This arm carries a gimbal's roll motor, and with it the camera, from the pan post above. Forty a year.

Origin: where the roll and tilt axes cross; y back along the roll axis, z up.
- Post: axis at y = 36. It has a groove along y, 36.1 mm wide and 10 mm deep, with its floor at z = 167 and two M5 threads 14 mm either side of the axis. The arm must slide 6 mm either way there.
- Roll motor: 64 mm across, its back face at y = 172, with four M3 threads on a 34 mm circle. A 5 mm lead with a 10 mm plug passes through its centre.
- Roll stop: a 6 mm pin, parallel to y at z = 37, held by the arm.

Keep the space up to z = 140 clear above the camera. The motor and its load weigh 2.2 kg, centred 150 mm ahead of the motor's back face; allow 3 g. The lead follows the arm down.

The arm has to go over the camera and down behind it. A bar 36 mm wide and 14 mm thick does this in three straight runs: level at z = 160, slanting at 45 degrees, then upright behind the motor. Over the camera its underside is at z = 153.

At 3 g the load bends the upright part with about 10 N m. Milling a channel 10 mm wide and 15 mm deep into each side leaves an I-section of 819 mm³, at only 12 MPa. The channels save mass where it would swing, and one of them shelters the lead.

A 5.5 mm slot, 45.5 mm long, lets the arm slide 6 mm either way on its two screws. At the motor, a 14 mm bore passes the plug. The stop pin is pressed into a reamed hole.

It is milled from flat 6061-T6 bar, laid slantwise. A bent bar would not hold the angle between the two seats as well.

CAD program (build123d, mm):

```python
"""Pan arm. The origin is where the roll and tilt axes cross."""

import math
from build123d import *

CLEAR = {3: 3.4, 4: 4.5, 5: 5.5, 6: 6.6}
PIN_PRESS = 0.02  # a reamed hole grips a dowel
DRIVE_PCD = 34
DRIVE_WAY = 14
AXIS_MOTOR = (64, 40)
PAN_BACK, TRIM = 36, 6  # the pan axis lies behind the tilt axis, over the centre of mass; the arm and the camera each slide so far either way
SLIDE_SCREW_Y = 14
SLIDE_END = 29
PAN_ARM_W, PAN_ARM_T, PAN_ARM_KNEE, PAN_ARM_BEND, PAN_ARM_DROP, PAN_ARM_TAIL = 36, 14, 95, 30, 160, 24
PAN_CHANNEL_W, PAN_CHANNEL_DEPTH, PAN_CHANNEL_START, PAN_CHANNEL_END = 10, 15, 70, 48
YOKE_BACK = 132
ROLL_PIN = (6, 60)
ROLL_PIN_Z = 37
UP = (0, 0, 1)


def polar(r, angle):
    return r * math.cos(math.radians(angle)), r * math.sin(math.radians(angle))


def circle_of(pcd, count=4, start=45):
    return [polar(pcd / 2, start + 360 * k / count) for k in range(count)]


def facing(x, y, z, way=UP):
    """A place whose own +z points along way."""
    return Location(Plane((x, y, z), z_dir=way))


ROLL_Y = YOKE_BACK + AXIS_MOTOR[1]  # back of the roll motor


def pan_arm_band(width, start, end):
    """A band along the pan arm's middle line, as (y, z) from the roll axis."""
    back = ROLL_Y + PAN_ARM_T / 2
    with BuildSketch() as band:
        with BuildLine() as middle:
            FilletPolyline((start, PAN_ARM_DROP), (PAN_ARM_KNEE, PAN_ARM_DROP), (back, PAN_ARM_DROP + PAN_ARM_KNEE - back), (back, end), radius=PAN_ARM_BEND)
        trace(line_width=width)
    return band.sketch


def pan_arm_outline():
    with BuildSketch() as side:
        add(pan_arm_band(PAN_ARM_T, PAN_BACK - SLIDE_END, -PAN_ARM_TAIL))
        fillet(side.vertices().group_by(Axis.X)[0] + side.vertices().group_by(Axis.Y)[0], 2)
    return side.sketch


def pan_arm_channel():
    with BuildSketch() as side:
        add(pan_arm_band(PAN_CHANNEL_W, PAN_CHANNEL_START, PAN_CHANNEL_END))
        with Locations((PAN_CHANNEL_START, PAN_ARM_DROP), (ROLL_Y + PAN_ARM_T / 2, PAN_CHANNEL_END)):
            Circle(PAN_CHANNEL_W / 2)
    return side.sketch


def pan_arm_slot():
    """For the two screws that the arm hangs on."""
    with BuildSketch() as slot, Locations((0, PAN_BACK)):
        SlotCenterToCenter(2 * (SLIDE_SCREW_Y + TRIM), CLEAR[5], rotation=90)
    return slot.sketch


with BuildPart() as arm:
    extrude(Plane.YZ * pan_arm_outline(), PAN_ARM_W / 2, both=True)
    for s in (-1, 1):
        extrude(Plane.YZ.offset(s * PAN_ARM_W / 2) * pan_arm_channel(), PAN_CHANNEL_DEPTH, dir=(-s, 0, 0), mode=Mode.SUBTRACT)
    extrude(Pos(0, 0, PAN_ARM_DROP) * pan_arm_slot(), PAN_ARM_T, both=True, mode=Mode.SUBTRACT)
    with Locations(facing(0, ROLL_Y, ROLL_PIN_Z, (0, 1, 0))):
        Hole((ROLL_PIN[0] - PIN_PRESS) / 2)
    with Locations(facing(0, ROLL_Y, 0, (0, 1, 0))):
        Hole(DRIVE_WAY / 2)
        with Locations(*circle_of(DRIVE_PCD)):
            Hole(CLEAR[3] / 2)

result = arm.part
```
